- Joins the two arms of a gripper finger and carries the user's jaw.
- Datum: centre of the joint face on the arms; the finger's axis lies 19 mm behind it.
- Arms: steel, 21 mm high and 6.5 mm wide, centred 19.25 mm to each side. Each has a tongue across its end, 5.9 mm high and 1 mm proud, and two M3 threads 5 mm above and below centre.
- Jaw: 17 mm wide foot, guided over 2 mm, and two M5 screws 20 mm apart along the plate. Jaws are changed often and must sit flat.
- Opposite finger: same plate, its axis 24 mm away. Closed on nothing, the plates must stop each other between 92.5° and 96° from flat.
- Gripper body: lies between the arms. As the finger swings, a corner of the body 18.3 mm from the axis passes behind the jaw screws, 0.7 mm short of the joint face.
- Force: 24 N in normal use and 92 N at worst, 30 mm from the axis.
- 3,000 a year, two in each gripper.

The jaw threads wear first, so the plate is steel: C45, milled from flat bar and phosphated. It is 45 × 21 mm, flush with the arms.

The plate is 6 mm thick, with a 2 mm lip along each long edge. Between the lips runs the 17 mm channel for the jaw's foot. The lips are also the empty stop: their outer corners lie 27 mm in front of the axis and 10.5 mm off centre, and reach the middle plane at 93.2°.

On the back, a 6 mm groove at each end takes an arm's tongue, so the screws clamp and the tongues carry the shear. The grooves are 1.1 mm deep and run in only 8.4 mm, which leaves the M5 threads the full 6 mm. These threads run right through, and the body passes 0.7 mm behind them: a jaw screw may reach at most 6 mm below the channel floor, or its end can strike the body and stop the finger in mid-swing.

The M3 heads sink into seats 3.2 mm deep, 0.2 mm below the channel floor, so the jaw sits flat. Grooves and screw holes are cut in one set-up, which keeps them in line.

CAD program (CadQuery, mm):

```python
"""Finger plate."""

import cadquery as cq

MOUTH = {3: 3.3, 4: 4.4, 5: 5.4, 6: 6.5}  # countersink at each thread
FINGER_W, FINGER_H = 45, 21
ARM_T = 6.5
ARM_Y = (FINGER_W - ARM_T) / 2
GROOVE_W, GROOVE_H = 6, 1.1
GROOVE_L, GROOVE_R = 8.4, 1.6  # one at each end, which leaves the jaw threads the plate's full thickness
PLATE_T, LIP_H, CHANNEL_W = 6, 2, 17
JAW_THREAD, JAW_HOLE_Y = 5, 10  # M5 for the user's jaws
SCREW_Z = 5
SCREW_HOLE_D, SCREW_SEAT_D, SCREW_SEAT_H = 3.2, 5.8, 3.2
SCREW_SEAT_CHAMFER = 0.15
UP = (True, True, False)


channel = cq.Workplane("XY", origin=(0, 0, PLATE_T)).box(FINGER_W, CHANNEL_W, LIP_H, centered=UP)
grooves = (
    cq.Workplane("XY")
    .rarray(FINGER_W, 1, 2, 1)
    .rect(2 * GROOVE_L, GROOVE_W)
    .extrude(GROOVE_H)
    .edges("|Z")
    .fillet(GROOVE_R)
)

plate = (
    cq.Workplane("XY")
    .box(FINGER_W, FINGER_H, PLATE_T + LIP_H, centered=UP)
    .cut(channel)
    .cut(grooves)
    .copyWorkplane(cq.Workplane("XY", origin=(0, 0, PLATE_T)))
    .rarray(2 * ARM_Y, 2 * SCREW_Z, 2, 2)
    .cboreHole(SCREW_HOLE_D, SCREW_SEAT_D, SCREW_SEAT_H)
    .edges("%CIRCLE")
    .edges(">Z")
    .chamfer(SCREW_SEAT_CHAMFER)
    .rarray(2 * JAW_HOLE_Y, 1, 2, 1)
    .cskHole(JAW_THREAD, MOUTH[JAW_THREAD], 90)
)

result = plate
```
